- Function: hang a vertical spray lance from the sloping underside of an aircraft's motor pod.
- Datum: a point on that underside, which rises outward at 14°.
- The pod has two M4 threads square to its underside, 14 mm outboard along the slope and 21 mm to each side.
- Lance post: 20 mm tube, vertical through the datum, to be glued.
- A hose splitter, 34 mm in the outboard direction by 70 mm across, is centred on the post. Its top is 37 mm below the datum. The screws must be reachable with it in place.
- Hanging load: 0.4 kg, about 200 mm down. Allow 3 g sideways.
- Spray chemicals, rain, vibration.
- Quantity: 40,000 a year.

This is a wedge problem: a sloping face above, a vertical tube below. A moulding in PA6-GF30 builds the 14° in, and needs no separate shim.

A plate 4 mm thick lies against the pod. Below it a socket, whose wall thins by its draft from 3.1 mm at the shoulder to 2.6 mm at the mouth, takes 24 mm of the post, which seats on a shoulder 6 mm below the datum. The socket ends 30 mm down, clear of the splitter.

The two screws stand square to the slope, so a driver's line moves outboard as it goes down. At the splitter's top it has moved about 10 mm, to almost 24 mm from the post's axis, and passes the splitter's edge at 17 mm.

At 3 g the lance makes 12 N × 0.2 m = 2.4 N m. Swung outboard, it tips the plate about its outer edge, 8 mm from both screws, so each M4 pulls some 150 N. The plate's edges taper by 16°, more than the slope, so that they release along the post's axis.

CAD program (CadQuery, mm):

```python
"""Lance foot. Holds an end arm's post upright under its sloping pod."""

import math
import cadquery as cq

DRAFT = 1
PIN_DRAFT = 0.6
COVE = 1.2
END_RISE = 14
FOOT_SCREWS = [(14, -21), (14, 21)]
POST_D = 20
POST_GRIP = 24


def tan(angle):
    return math.tan(math.radians(angle))


def rod(at, way, d, length, draft):
    """A round boss, pin or hole, which narrows by its draft along its way."""
    return cq.Workplane(obj=cq.Solid.makeCone(d / 2, d / 2 - length * tan(draft), length, cq.Vector(*at), cq.Vector(*way)))


def lean(piece):
    return piece.rotate((0, 0, 0), (0, 1, 0), -END_RISE)


FOOT_T, FOOT_SEAT = 4, -6
FOOT_PLANE = cq.Plane(cq.Location((0, 0, 0), (0, 1, 0), -END_RISE))

# sloping plate, which narrows toward its underside
w, h, r = 37, 2 * FOOT_SCREWS[1][1] + 14, 7
less = FOOT_T * tan(END_RISE + 2)
top = cq.Sketch().rect(w, h).vertices().fillet(r)
bottom = cq.Sketch().rect(w - 2 * less, h - 2 * less).vertices().fillet(r - less)
plate = lean(
    cq.Workplane("XY")
    .placeSketch(top, bottom.moved(cq.Location(cq.Vector(0, 0, -FOOT_T))))
    .loft(ruled=True)
    .translate((3.5, 0, 0))
)

# upright socket, trimmed just below the top of the plate
below = lean(cq.Workplane("XY").box(80, 80, 59, centered=(True, True, False)).translate((0, 0, -60)))
socket = rod((0, 0, 5), (0, 0, -1), POST_D + 6.5, POST_GRIP - FOOT_SEAT + 5, PIN_DRAFT).intersect(below)

# the inside corner runs around the socket, across the plate's underside and flank
foot = (
    plate.union(socket)
    .edges(cq.selectors.BoxSelector((-14, -14, -2 * FOOT_T), (14, 14, 0), boundingbox=True))
    .fillet(COVE)
)

# post seat, and the passage above it
foot = foot.cut(rod((0, 0, FOOT_SEAT), (0, 0, -1), POST_D + 0.05, POST_GRIP, -PIN_DRAFT))
foot = foot.cut(rod((0, 0, FOOT_SEAT), (0, 0, 1), POST_D - 2.4, 12, -DRAFT))

# a driver passes outboard of the splitter
foot = (
    foot.copyWorkplane(cq.Workplane(FOOT_PLANE))
    .pushPoints(FOOT_SCREWS)
    .hole(4.5, FOOT_T + 1)
)

result = foot
```
